In a small wheel-drive unit, this compound gear takes the motor's motion and passes it on, slowed 4 to 1. It turns on a fixed, greased steel pin of 1.2 mm, and heights count from the boss face beneath it. A brass pinion (12 teeth, module 0.3, shifted +0.35) drives it from an axis 9.0 mm away, with teeth from -0.3 to 1.6 mm. On that same axis it drives a nylon wheel (50 teeth, module 0.3, shifted -0.35) with teeth from 1.8 to 3.2 mm. The next gear on the pin starts at 3.7 mm. On the opposite side a fixed post of 5.9 mm diameter stands 11.0 mm away; towards the brass pinion a fixed wall starts 7.6 mm away. The motor gives 2.7 mN m at stall and runs at 12,500 rpm. Yearly need: 20,000.

Acetal runs well on a greased steel pin and against both brass and nylon, and it hardly swells. The gear is moulded with both toothings in the same mould half, so they run true to each other.

The 9.0 mm centres fix 48 teeth on the wheel and 10 on the pinion. The wheel is 1.2 mm thick and lies wholly within the brass pinion's length. Its tips reach 7.4 mm and pass the fixed wall by about 0.2 mm and the fixed post by 0.6 mm. Its teeth are long and thinned by 0.12 module, so the wheel takes all the backlash and the small brass pinion keeps its full teeth.

The pinion's teeth are shifted outwards, which thickens their roots and leaves 0.6 mm of wall round the 1.25 mm bore. At stall they carry 10.8 mN m / 1.5 mm = 7.2 N. The gear is 3.5 mm tall, with 0.1 mm of play at each end.

CAD program (CadQuery, mm):

```python
"""First gear. The boss face beneath it, from which the brief counts heights, is at z = 25.3."""

import math
import cadquery as cq

STAGES = ((0.3, 12, 48), (0.3, 10, 50), (0.4, 10, 35), (0.5, 11, 33))
SHIFT, BACKLASH, WHEEL_ADDENDUM, WHEEL_ROOT_R, PRESSURE_ANGLE = 0.35, 0.12, 1.1, 0.3, 20
GEAR_BORE = 1.25
GEAR1_Z = (25.4, 26.6, 28.9)  # wheel's underside, pinion's foot, top


def polar(r, degrees):
    return r * math.cos(math.radians(degrees)), r * math.sin(math.radians(degrees))


def involute(z, module, teeth, shift, phase, addendum=1, thinning=0, root_r=0):
    """Spur teeth, the first of them at the angle phase; root_r: how far each flank sweeps out at its root."""
    alpha, pitch = math.radians(PRESSURE_ANGLE), module * teeth / 2
    base, root, tip = pitch * math.cos(alpha), pitch - module * (1.25 - shift), pitch + module * (addendum + shift)
    foot, thickness = max(base, root + 2 * root_r * module), module * (math.pi / 2 + 2 * shift * math.tan(alpha) - thinning)

    def flank(r, middle, side):
        roll = math.acos(min(base / r, 1))
        return polar(r, middle + side * math.degrees(thickness / 2 / pitch + math.tan(alpha) - alpha - math.tan(roll) + roll))

    def heel(middle, side):
        return flank(root, middle + side * math.degrees(root_r * module / root), side)

    def sweep_middle(middle, side):
        start = cq.Vector(*flank(foot, middle, side))
        arc = cq.Edge.makeTangentArc(start, start * -1, cq.Vector(*heel(middle, side)))
        return arc.positionAt(0.5).toTuple()[:2]

    profile = cq.Workplane("XY", origin=(0, 0, z))
    for k in range(teeth):
        middle = phase + k * 360 / teeth
        profile = (profile.lineTo if k else profile.moveTo)(*heel(middle, -1))
        if root_r:
            profile = profile.threePointArc(sweep_middle(middle, -1), flank(foot, middle, -1))
        else:
            profile = profile.lineTo(*flank(foot, middle, -1))
        profile = (
            profile.threePointArc(flank((foot + tip) / 2, middle, -1), flank(tip, middle, -1))
            .lineTo(*flank(tip, middle, 1))
            .threePointArc(flank((foot + tip) / 2, middle, 1), flank(foot, middle, 1))
        )
        if root_r:
            profile = profile.threePointArc(sweep_middle(middle, 1), heel(middle, 1))
        else:
            profile = profile.lineTo(*heel(middle, 1))
    return profile.close()


def pinion_teeth(stage, z):
    module, teeth, _ = STAGES[stage]
    return involute(z, module, teeth, SHIFT, 0)


def wheel_teeth(stage, z):
    module, _, teeth = STAGES[stage]
    return involute(z, module, teeth, -SHIFT, 180 / teeth, WHEEL_ADDENDUM, BACKLASH, WHEEL_ROOT_R)


foot, step, top = GEAR1_Z
wheel = wheel_teeth(0, foot).extrude(step - foot)
pinion = pinion_teeth(1, step).extrude(top - step)
bore = cq.Workplane("XY", origin=(0, 0, foot)).circle(GEAR_BORE / 2).extrude(top - foot)

result = wheel.union(pinion).cut(bore)
```
